This arm joins a robot's shoulder to its elbow and carries the cables inside. Datum: shoulder axis and the plane of both outputs' end faces; x toward the elbow, z away from the column.

- Shoulder output: 236 mm disc, entering 4 mm; 12 M16 on 180 mm. Peak 6,000 Nm.
- Elbow output at x = 850: 165 mm disc, entering 4 mm; 12 M12 on 138 mm. Peak 2,300 Nm. A 60 mm tube is pressed into its centre.
- Column buffers: radius 260, z = -43, faces at 144° and -44°; swing 135° to -35°; 100 kN.
- Carry two elbow buffers (M10 studs) at x = 676, y = ±26, z = -73, pointing away from each other; 59 kN.
- Carry M10 zeroing gauges at x = 221, z = -99, and 155 mm from the elbow axis at 162°, z = -27.
- Covers: 260 mm across, six M6 on 242 mm, at z = 201; 196 mm across, six M6 on 182 mm, at z = 153.
- Cable clamps at x = 340 and 570.
- Earth lead: M6 screw at x = 850, y = 45, z = 24.
- Both reducers hold oil, which the arm closes in: a 105 x 3 mm O-ring in each output's end face seals on it.
- 1,000 a year.

A closed box section resists both bending and twist with little weight, and leaves room for cables. It is sand-cast in A356-T6 with 12 mm walls. The core hangs in the two outer openings, 220 and 166 mm across, through which hands later reach the screws.

Each hub has 24 mm of metal under its screws. Both joint faces lie in one plane and are cut in one set-up, which keeps the axes parallel.

The stop lugs are cast on. At its root the shoulder lug measures about 80 x 60 mm: 100,000 x 41 / 48,000 = 85 MPa. The elbow lug, about 72 x 56 mm, sees 59,000 x 71 / 37,600 = 111 MPa. The alloy yields at 170. Sharp roots would raise the stress there well above these sums and invite cracks, so both lugs have cast radii of 12 mm round their roots. Such a radius still raises the stress by about half, but it begins 12 mm nearer the buffers, where the elbow lug sees 59,000 x 59 / 36,900 = 94 MPa: about 141 at its surface. A radius of 8 mm would leave about 100 x 1.7 = 170. Small cast ears carry the zeroing gauges; they stand partly on these radii, clear of the sides that the buffers bend most. A tapped hole at the elbow end takes a lifting eye.

The model, in CadQuery:

```python
"""Link arm. The brief's datum plane lies at z = 239 here. A2 is the shoulder axis, A3 the elbow axis."""

import math
import cadquery as cq

PITCH = {6: 1, 10: 1.5, 12: 1.75}  # ISO 261, coarse
LEAD_IN = 0.6  # chamfer on seats, spigots and shaft ends
STOCK = 4  # left on castings for machining
DRAFT = math.tan(math.radians(1.5))


def up(x, y, z):
    return cq.Location((x, y, z))


def down(x, y, z):
    return cq.Location((x, y, z), (180, 0, 0))


def to_x(x, y, z):
    return cq.Location((x, y, z), (0, 90, 0))


def ring(place, d, count):
    """Places on a pitch circle, half a pitch off its x axis."""
    angles = [(k + 0.5) * 2 * math.pi / count for k in range(count)]
    return [place * up(d / 2 * math.cos(a), d / 2 * math.sin(a), 0) for a in angles]


LINK_LENGTH = 850
R2 = (236, 180, 12, 16)  # carrier, out_circle, out_count, out_screw
R3 = (165, 138, 12, 12)
STUD = 15
GAUGE_THREAD = 10
GAUGE_NOSE = 10

LINK_FACE = 235
OUTPUT_FACE = 239
A2_STOP_R = 260
A2_GAUGE = to_x(221, 0, 140)  # on the link arm; it clears the column's back when the buffer is crushed
LINK_ROWS = [  # x, half width, z from and to
    (-185, 16, 200, 325), (-178, 52, 185, 372), (-160, 94, 175, 418), (-120, 142, 170, 458), (-65, 174, 170, 490), (0, 186, 170, 515),
    (100, 174, 190, 545), (220, 150, 226, 564), (340, 136, 232, 564), (560, 124, 232, 522), (700, 126, 226, 504), (780, 133, 196, 492),
    (850, 137, 180, 470), (900, 128, 180, 446), (940, 103, 180, 418), (968, 70, 185, 386), (982, 37, 195, 356), (986, 13, 205, 325)]
FULLNESS = (2.7, 3.5)  # outer side, inner side
LINK_MID = 300
LINK_WALL = 12
HUB_WALL = 263
HUBS = {  # x, reducer, boss on the joint side; opening, cover, circle and level on the outer side
    "shoulder": (0, R2, 352, 220, 260, 242, 440),
    "elbow": (LINK_LENGTH, R3, 262, 166, 196, 182, 392),
}
A2_LUG, A3_LUG = (A2_STOP_R - 8, 0, 160), (LINK_LENGTH - 182, 0, 118)
A2_LUG_SIZE, A3_LUG_SIZE, LUG_PAD = (76, 56), (66, 50), (130, 96)
LUG_ROOT = 12  # cast radius round the roots of both stop lugs, where sharp corners would crack
A3_GAUGE = cq.Location((LINK_LENGTH, 0, 0), (0, 0, 162)) * to_x(155, 0, 212)
GAUGE_EAR = (GAUGE_NOSE - 1, 32)
WASHERS = {12: 24, 16: 30}  # ISO 7089, 300 HV: 125 and 155 MPa on the hubs, whose friction then holds twice the peak torque
A3_BUFFERS = [
    up(*A3_LUG) * cq.Location((8, way * (A3_LUG_SIZE[1] / 2 + 48 * DRAFT), 48), (-way * 91.5, 0, 0))
    for way in (-1, 1)
]

LINK_SEATS = {  # place, d, depth, fit
    "tube seat": (down(LINK_LENGTH, 0, HUB_WALL + 4), 60, HUB_WALL + 4 - OUTPUT_FACE, True),
}
LINK_HOLES = {  # places, d, depth, kind
    "earth face": ([up(LINK_LENGTH, 45, HUB_WALL + 3)], 20, 3, "flat"),
    "buffers": (A3_BUFFERS, 10, STUD + 3, "tap"),
    "gauge": ([A2_GAUGE, A3_GAUGE], GAUGE_THREAD, GAUGE_NOSE, "nut"),
    "clamps": ([down(x, 0, LINK_FACE + 2) for x in (340, 570)], 9, LINK_WALL, "drill"),
    "earth": ([up(LINK_LENGTH, 45, HUB_WALL)], 6, 12, "tap"),
    "sling": ([to_x(LINK_ROWS[-1][0], 0, 280)], 12, 18, "nut"),  # for an eyebolt; a screw closes it
}
for name, (x, reducer, boss_d, opening, cover, circle, level) in HUBS.items():
    carrier, out_circle, out_count, out_screw = reducer
    LINK_SEATS[f"{name} face"] = (down(x, 0, LINK_FACE), boss_d + 6, STOCK, False)
    LINK_SEATS[f"{name} carrier seat"] = (down(x, 0, OUTPUT_FACE), carrier, OUTPUT_FACE - LINK_FACE, True)
    LINK_SEATS[f"{name} cover seat"] = (up(x, 0, level), cover + 2, STOCK + 1, False)
    LINK_HOLES[f"{name} carrier"] = (ring(down(x, 0, OUTPUT_FACE), out_circle, out_count), out_screw + 1.5, 28, "drill")
    LINK_HOLES[f"{name} spot faces"] = (ring(up(x, 0, HUB_WALL + 3), out_circle, out_count), WASHERS[out_screw] + 1, 3, "flat")
    LINK_HOLES[f"{name} cover"] = (ring(up(x, 0, level), circle, 6), 6, 16, "nut")


def spun(points):
    """The solid that an outline of (radius, z) sweeps about z."""
    return cq.Workplane("XZ").polyline(points).close().revolve(360, (0, 0), (0, 1))


def boss(d, root, top):
    """A round boss, d across at its top and drafted toward its root."""
    return spun([(0, root), (d / 2 + abs(top - root) * DRAFT, root), (d / 2, top), (0, top)])


def lug(size, height, place, radius, edge=0):
    """A rounded block whose top lies at the place, drafted toward its root."""
    width, depth = (side + 2 * height * DRAFT for side in size)
    base = cq.Sketch().rect(width, depth).vertices().fillet(radius + height * DRAFT)
    block = cq.Workplane("XY", origin=(0, 0, -height)).placeSketch(base).extrude(height, taper=1.5)
    if edge:
        block = block.faces(">Z").edges().fillet(edge)
    return cq.Workplane(obj=block.val().moved(place))


def pilot_hole(d, depth, kind):
    """Diameter and full depth of the drill that makes or prepares these holes."""
    if kind in ("tap", "nut"):
        pitch = PITCH[d]
        return round(d - pitch + 0.01, 1), depth + 3 * pitch
    return d, depth


def drill(tables):
    tools = []
    for places, size, length, kind in tables:
        (d, depth), r = pilot_hole(size, length, kind), size / 2
        full = length + (2 * PITCH[size] if kind == "nut" else 0)
        point = 0 if kind == "flat" or d > 25 else 0.3 * d
        step = [(d / 2, -full), (d / 2, -depth)] if depth > full else []
        tool = spun([(0, 0), (r, 0), (r, -full), *step, (0, -depth - point)]).val()
        tools += [tool.moved(place) for place in places]
    return cq.Workplane("XY").newObject(tools)


def bore(seats):
    tools = []
    for place, d, top, fit in seats:
        r = d / 2
        mouth = [(r, top - LEAD_IN), (r + LEAD_IN, top), (r + LEAD_IN, top + 0.5)] if fit else [(r, top + 0.5)]
        tools.append(spun([(0, 0), (r, 0), *mouth, (0, top + 0.5)]).val().moved(place))
    return cq.Workplane("XY").newObject(tools)


def section(x, half, z0, z1, slope):
    """The outline across x: four quarters of superellipses that lean in from the parting at LINK_MID by the draft."""
    edges = []
    for high, power in zip((z1 - LINK_MID, z0 - LINK_MID), FULLNESS):
        lean, fine = min(slope * abs(high), 0.6 * half), []
        for k in range(401):
            t = k * math.pi / 400
            rise = math.sin(t) ** (2 / power) if 0 < k < 400 else 0
            y = (half - lean * rise) * math.copysign(abs(math.cos(t)) ** (2 / power), math.cos(t))
            fine.append(cq.Vector(x, y, LINK_MID + high * rise))
        run = [0]
        for a, b in zip(fine, fine[1:]):
            run.append(run[-1] + (b - a).Length)
        points, i = [fine[0]], 0
        for k in range(1, 14):
            s = run[-1] * k / 14
            while run[i + 1] <= s:
                i += 1
            points.append(fine[i] + (fine[i + 1] - fine[i]) * ((s - run[i]) / (run[i + 1] - run[i])))
        points.append(fine[-1])
        ways = [cq.Vector(0, -lean, way * high).normalized() * (run[-1] / 14) for way in (1, -1)]
        edges.append(cq.Edge.makeSpline(points, tangents=ways, parameters=[float(k) for k in range(15)], scale=False))
    return cq.Wire.assembleEdges(edges)


def even(rows, count):
    """Rows at even steps, on curves that pass through the given ones and never overshoot them."""
    steps = [math.hypot(b[0] - a[0], max(abs(v - u) for u, v in zip(a[1:], b[1:]))) for a, b in zip(rows, rows[1:])]
    rates = [[(v - u) / h for u, v in zip(a, b)] for a, b, h in zip(rows, rows[1:], steps)]
    slopes = [rates[0], *([2 * p * q / (p + q) if p * q > 0 else 0 for p, q in zip(a, b)] for a, b in zip(rates, rates[1:])), rates[-1]]
    out = []
    for i in range(count):
        s, k = i * sum(steps) / (count - 1), 0
        while k < len(steps) - 1 and s > steps[k]:
            s, k = s - steps[k], k + 1
        t, h = s / steps[k], steps[k]
        out.append([(1 + 2 * t) * (1 - t) ** 2 * a + t * (1 - t) ** 2 * h * p + t * t * (3 - 2 * t) * b + t * t * (t - 1) * h * q
                    for a, b, p, q in zip(rows[k], rows[k + 1], slopes[k], slopes[k + 1])])
    return out


def neighbours(rows):
    return [(row, rows[max(k - 1, 0)], rows[min(k + 1, len(rows) - 1)]) for k, row in enumerate(rows)]


def body(rows, floor, wall=0):
    """A smooth solid through the rows, above the floor; with a wall, the room inside it."""
    rows = even([(r[0], *(r[i] + wall * math.hypot(1, (b[i] - a[i]) / (b[0] - a[0])) * (1 if i == 2 else -1) for i in (1, 2, 3)))
                 for r, a, b in neighbours(rows)], 32)
    steep = [min(math.hypot(1, abs(b[1] - a[1]) / (b[0] - a[0])), 4) for _, a, b in neighbours(rows)]
    loft = cq.Solid.makeLoft([section(*r, DRAFT * s) for r, s in zip(rows, steep)])
    above = cq.Workplane("XY", origin=(400, 0, floor)).box(1400, 600, 400, centered=(True, True, False))
    return cq.Workplane(obj=loft).intersect(above)


def link_outside():
    link = (
        body(LINK_ROWS, LINK_FACE + 2)
        .union(lug(A2_LUG_SIZE, 88, down(*A2_LUG), 8, edge=6))
        .union(lug(A3_LUG_SIZE, 128, down(*A3_LUG), 8, edge=6))
    )
    floor = link.faces("|Z").faces(">Z").val()  # its only inner outlines are the two lugs' roots
    link = link.newObject([edge for root in floor.innerWires() for edge in root.Edges()]).fillet(LUG_ROOT)
    for x, _, boss_d, _, cover, _, level in HUBS.values():
        r, top = cover / 2, level + STOCK
        pad = spun([(0, LINK_MID + 10), (r + 24, LINK_MID + 10), (r + 14, top + 4), (0, top + 4)]).faces(">Z").edges().fillet(6)
        recess = spun([(0, top), (r + 5, top), (r + 25, 600), (0, 600)]).faces("<Z").edges().fillet(3)
        link = (
            link.union(boss(boss_d, LINK_FACE + 20, LINK_FACE - STOCK).translate((x, 0, 0)))
            .union(pad.translate((x, 0, 0)))
            .cut(recess.translate((x, 0, 0)), clean=False)
        )
    for place in (A2_GAUGE, A3_GAUGE):
        z = place.toTuple()[0][2]
        link = link.union(lug(GAUGE_EAR, LINK_FACE + 22 - z, place * to_x(12, 0, -GAUGE_NOSE / 2), 3))
    return link


def link_core():
    core = body(LINK_ROWS[2:-2], LINK_FACE + 2 + LINK_WALL, LINK_WALL)
    for x, _, _ in (A2_LUG, A3_LUG):
        core = core.cut(lug(LUG_PAD, 20, up(x, 0, HUB_WALL - 2), 30), clean=False)
    for x, _, boss_d, opening, cover, _, level in HUBS.values():
        r, low = cover / 2, level - 16
        rim = spun([(0, low), (r + 16, low), (r + 38, 600), (0, 600)]).faces("<Z").edges().fillet(10)
        mouth = (
            cq.Workplane("XY", origin=(x, 0, LINK_MID + 20))
            .circle(opening / 2)
            .extrude(level + STOCK + 1 - LINK_MID - 20)
        )
        core = (
            core.cut(boss(boss_d + 30, LINK_FACE, HUB_WALL + 2).translate((x, 0, 0)), clean=False)
            .cut(rim.translate((x, 0, 0)), clean=False)
            .union(mouth)
        )
    return core


result = (
    link_outside()
    .cut(link_core(), clean=False)
    .cut(bore(LINK_SEATS.values()), clean=False)
    .cut(drill(LINK_HOLES.values()), clean=False)
)
```
